This is the floor of a toy car park. Datum: front left corner, x along the front, y to the back.

- Four legs enter from below, each 12 x 3 mm, middles 11 from the side edges and 6.5 from the front and back edges.
- Barrier box at (30, 35): two 3 x 12 tabs at x 9 and 51, with leads coming down between them.
- Tag reader plate, tab 3 x 12, at (37.5, 87); its lead drops at (46, 87).
- Controller: M3 screws at (15, 121), (67, 126.1), (67, 154.1).
- Six leads rise at (16, 87). The largest plug is 17.5 x 8.4.
- Sign at (208, 50.5): two tabs 7 x 3, 23 apart. Figure at (212, 25), turned 45 degrees clockwise: one tab 8 x 3.

Cars arrive over the front edge from a ramp 232 wide. A hand may press 30 N in the middle. The desk leaves 260 x 190 mm. 3,000 a year, assembled without glue.

Nearly everything meets this floor through slots and holes, so one flat sheet does the job: 3 mm plywood, cut by laser. It is 232 mm wide to match the ramp and 168 deep, which leaves 14 mm behind the rearmost controller screw. Corners are R5.

The legs stand 210 mm apart. If half the depth carries the 30 N press, 1,575 N mm over 126 mm³ gives 12.5 MPa, which thin plywood should stand; a test must confirm it.

Slots for the legs, box and reader are 12 x 3. The sign and figure have nothing else to hold them, so their slots are 2.96 wide and grip the sheet.

Leads need room for their plugs, not just their wires. Two 12 x 21 windows open inside the box, and a 10.5 x 14.5 one lies beside the reader. A 25 mm round hole takes the six leads up to the controller, with their plugs passed one at a time.

CAD program (FreeCAD, mm):

```python
"""Parking deck."""

import FreeCAD as App
import Part
from FreeCAD import Vector

T = 3.0  # set to the measured thickness of each batch of sheet
GRIP = 0.04  # a tab is so much longer than its slot, and a gripping slot so much narrower than the sheet; a thumb seats both
SLOT = T - GRIP  # width of the slots that hold the sign and the figure upright
TAB, TAB_PITCH = 7, 23
LOCK_TAB = 12
M3_HOLE = 3.2
WINDOW = (10.5, 14.5)  # passes a four-way plug
LEG_INSET = (11, 6.5)
LARGE_DECK = (232, 168)
DECK_CORNER = 5
BOX_AT, BOX_WINDOW, BOX_WINDOW_PITCH = (30, 35), (12, 21), 21
PARKING_SIGN = (208, 50.5)
PARKING_OFFICER = (212, 25, -45)
PARKING_CONTROLLER = (1, 118.5, 0)
PARKING_PORT = (16, 87, 25)
READER_AT, READER_WINDOW = (37.5, 87), (46, 87)
BOX_SIDE_PITCH = 42
OFFICER_TAB = 8
UNO_HOLES = [(14, 2.5), (66, 7.6), (66, 35.6), (15.2, 50.8)]


def spot(x, y, turn=0):
    return App.Placement(Vector(x, y, 0), App.Rotation(Vector(0, 0, 1), turn))


def window(place, length, width):
    """A cutter through the sheet, centred on its place."""
    box = Part.makeBox(length, width, T + 2, Vector(-length / 2, -width / 2, -1))
    return box.transformed(place.toMatrix())


def round_hole(x, y, diameter):
    return Part.makeCylinder(diameter / 2, T + 2, Vector(x, y, -1))


def slot_pair(x, y):
    return [window(spot(x + dx, y), TAB, SLOT) for dx in (-TAB_PITCH / 2, TAB_PITCH / 2)]


def leg_places(size):
    return [(x, y) for y in (LEG_INSET[1], size[1] - LEG_INSET[1]) for x in (LEG_INSET[0], size[0] - LEG_INSET[0])]


def deck_blank(size, sign, officer, controller, holes, port):
    """The sheet's outline, with slots for legs, sign and figure, the controller's holes and the round cable hole."""
    sheet = Part.makeBox(size[0], size[1], T)
    corners = [e for e in sheet.Edges if e.BoundBox.ZLength > T / 2]
    sheet = sheet.makeFillet(DECK_CORNER, corners)

    cutters = [window(spot(x, y), LOCK_TAB, T) for x, y in leg_places(size)]
    cutters += slot_pair(*sign)
    cutters.append(window(spot(*officer), OFFICER_TAB, SLOT))
    for x, y in UNO_HOLES[:holes]:
        centre = spot(*controller).multVec(Vector(x, y, 0))
        cutters.append(round_hole(centre.x, centre.y, M3_HOLE))
    cutters.append(round_hole(*port))
    return sheet.cut(cutters)


def box_seat():
    x, y = BOX_AT
    seat = []
    for side in (-0.5, 0.5):
        seat.append(window(spot(x + side * BOX_SIDE_PITCH, y), T, LOCK_TAB))
        seat.append(window(spot(x + side * BOX_WINDOW_PITCH, y), *BOX_WINDOW))
    return seat


deck = deck_blank(LARGE_DECK, PARKING_SIGN, PARKING_OFFICER, PARKING_CONTROLLER, 3, PARKING_PORT)
deck = deck.cut(box_seat() + [
    window(spot(*READER_AT), T, LOCK_TAB),
    window(spot(*READER_WINDOW), *WINDOW),
])

result = deck
Part.show(result)
```
